- Ties a robot's floor track to the shop's concrete, which may be drilled. Origin: on the floor, midway between the two track feet that the plate carries; x runs across the track.
- Feet: 1,220 × 130 mm, centred at y = ±560, undersides 25.5 mm above the floor. The gap below them is shimmed after levelling.
- Each foot is held down by M16 screws at x = ±578, 34 mm to the −y side of its middle. Its levelling screws press down 34 mm to the +y side.
- Two 50 mm square sleepers of a cable tray start at x = −630 and run outward, centred at y = ±560. The plate supports them.
- Load: the robot's 17 kN and a roll moment of 10 kN m, possibly all over one plate.
- Coolant drips on it.
- The nearest plates stand 1,520 mm apart along the track, middle to middle; 1,200 a year.

The plate has to spread a roll moment and give two feet a firm thread. One plate for both feet also fixes the spacing of their threads before the track arrives.

I cut it from 20 mm S235 by laser, outline and holes in one go, then tap it. Twenty millimetres gives the M16 screws a full diameter of thread and leaves 5.5 mm under the feet for shims.

Four holes for M20 anchors sit at x = ±665. That is 55 mm beyond the ends of the feet, so a spanner reaches them with the track in place. Across 1.33 m, 10 kN m pulls 7.5 kN on one side, or 3.8 kN an anchor, before the weight is counted.

The width of 1,450 mm leaves each sleeper 95 mm of plate to be welded to. Paint follows the welding.

The part in build123d (millimetres):

```python
"""Floor plate."""

import math
from collections import namedtuple
from build123d import *

STOCK = 3                                    # left on castings for machining
PITCH = {3: 0.5, 4: 0.7, 5: 0.8, 6: 1, 8: 1.25, 10: 1.5, 12: 1.75, 16: 2, 20: 2.5, 24: 3}
CLEARANCE = {3: 3.4, 4: 4.5, 5: 5.5, 6: 6.6, 8: 9, 10: 11, 12: 13.5, 16: 17.5, 20: 22}
COUNTERBORE = {6: 11, 8: 15, 10: 18, 12: 20, 16: 26, 20: 40}
LEAD = 0.8                                   # lead-in at the mouth of a seat
CENTRE = [(0, 0)]
Holes = namedtuple("Holes", "plane spots d depth tap thread sink sink_d ream countersink", defaults=(0, 0, 0, 0, False, 0))
Seat = namedtuple("Seat", "plane d depth core start fit island lead", defaults=(0, 0, True, 0, 0))          # lead: the chamfer on its island
Flat = namedtuple("Flat", "plane width height depth", defaults=(0,))
Groove = namedtuple("Groove", "plane clip")                  # its plane is the face that the circlip holds
Plate = namedtuple("Plate", "corners thickness")


def facing(way, x=0.0, y=0.0, z=0.0):
    """The plane through a point that looks along an axis. Its x is X, or Y if it looks along X."""
    normal = [0, 0, 0]
    normal["XYZ".index(way[1])] = 1 if way[0] == "+" else -1
    return Plane((x, y, z), (0, 1, 0) if way[1] == "X" else (1, 0, 0), normal)


def grid(xs, ys):
    return [(x, y) for x in xs for y in ys]


def both(size):
    return -size, size


def oblong(x0, x1, y0, y1, r=0):
    return [(x0, y0, r), (x1, y0, r), (x1, y1, r), (x0, y1, r)]


def tapped(plane, spots, m, thread, through=False):
    drill = round(m - PITCH[m] + (0.05 if m == 8 else -0.05 if m == 12 else 0), 2)
    return Holes(plane, spots, drill, thread if through else thread + 3 * PITCH[m], m, thread)


def clear(plane, spots, m, depth, sink=0):
    return Holes(plane, spots, CLEARANCE[m], depth, sink=sink, sink_d=COUNTERBORE[m] if sink else 0)


def rounded(corners):
    """Runs (start, middle, end) at the corners (x, y, radius) of an outline; middle is None where it is sharp."""
    runs = []
    for before, here, after in zip([corners[-1], *corners], corners, [*corners[1:], corners[0]]):
        at, r = Vector(*here[:2]), here[2] if len(here) > 2 else 0
        if not r:
            runs.append((at, None, at))
            continue
        a, b = (Vector(*before[:2]) - at).normalized(), (Vector(*after[:2]) - at).normalized()
        half = math.acos(a.dot(b)) / 2
        reach = r / math.tan(half)
        runs.append((at + a * reach, at + (a + b).normalized() * (r / math.sin(half) - r), at + b * reach))
    return runs


def sketch(runs, plane=Plane.XY):
    edges = []
    for (start, middle, end), following in zip(runs, [*runs[1:], runs[0]]):
        if middle is not None:
            edges.append(Edge.make_three_point_arc(start, middle, end))
        if (following[0] - end).length > 1e-6:
            edges.append(Edge.make_line(end, following[0]))
    return plane * Face(Wire(edges))


def pad(runs, plane, z0, z1, edge=0, mode=Mode.ADD):
    """Extrudes an outline from z0 to z1 of a plane; edge rounds both rims, or (near, far)."""
    with BuildPart() as feature:
        extrude(sketch(runs, Plane.XY.offset(z0)), z1 - z0, dir=(0, 0, 1))
        for end, r in zip((0, -1), edge if isinstance(edge, tuple) else (edge, edge)):
            if r:
                fillet(feature.edges().group_by(Axis.Z)[end], r)
    add(plane.location * feature.part, mode=mode)


def spin(profile, plane=Plane.XY, mode=Mode.ADD):
    """Revolves corners (radius, z, rounding) about a plane's z."""
    section = Plane(plane.origin, plane.x_dir, -plane.y_dir)
    revolve(sketch(rounded(profile), section), Axis(plane.origin, plane.z_dir), mode=mode)


def cutter(cut):
    """What one hole or seat takes away, about its own axis."""
    if isinstance(cut, Groove):
        return turned(oblong(*sorted((cut.clip.groove / 2, cut.clip.seat - cut.clip.groove / 2)), 0, cut.clip.width))
    r, air = cut.d / 2, 2 * STOCK
    if isinstance(cut, Seat):
        inner, top = cut.island / 2, -cut.start
        mouth = [(r, top - LEAD), (r + LEAD, top), (r + LEAD, top + 0.5), (r, top + 0.5)] if cut.fit else []
        nose = [(inner - cut.lead, top), (inner, top - cut.lead)] if cut.lead else []
        profile = [(inner, -cut.depth), (r, -cut.depth), *mouth, (r, top + air), (inner - cut.lead, top + air), *nose]
    else:
        wide, step = (cut.tap / 2, cut.thread) if cut.tap else (cut.sink_d / 2, cut.sink)
        top = air if cut.sink else 0.5
        mouth = [(r, -step), (wide, -step), (wide, top)] if step else [(r, top)]
        if cut.countersink:
            mouth = [(r, r - cut.countersink / 2), (cut.countersink / 2 + top, top)]
        profile = list(dict.fromkeys([(0, -cut.depth), (r, -cut.depth), *mouth, (0, top)]))
    with BuildPart() as tool:
        spin(profile)
    return tool.part


def machine(cuts):
    """Cuts a piece's faces, seats and holes."""
    for cut in cuts.values():
        if isinstance(cut, Flat):
            outline = oblong(*both(cut.width / 2), *both(cut.height / 2), 10 if cut.depth else 0)
            pad(rounded(outline), cut.plane, -cut.depth, 2 * STOCK, mode=Mode.SUBTRACT)
        else:
            tool = cutter(cut)
            add([cut.plane.location * Pos(*spot) * tool for spot in getattr(cut, "spots", CENTRE)], mode=Mode.SUBTRACT)


def turned(profile, cuts=None):
    with BuildPart() as piece:
        spin(profile)
        machine(cuts or {})
    return piece.part


FOOT_PITCH = 1120
FLOOR_PLATE = Plate(oblong(-725, 725, -645, 850, 5), 20)
ANCHOR_X = 578
ANCHOR_Y = 34
FLOOR_CUTS = {"clamp screws": tapped(facing("+Z", z=FLOOR_PLATE.thickness), grid(both(ANCHOR_X), [y - ANCHOR_Y for y in both(FOOT_PITCH / 2)]), 16, FLOOR_PLATE.thickness, True),
              "anchors": clear(facing("+Z", z=FLOOR_PLATE.thickness), grid(both(665), [y - 50 for y in both(FOOT_PITCH / 2)]), 20, FLOOR_PLATE.thickness)}
size = FLOOR_PLATE
cuts = FLOOR_CUTS

with BuildPart() as piece:
    extrude(sketch(rounded(size.corners)), size.thickness, dir=(0, 0, 1))
    machine(cuts or {})

result = piece.part
```
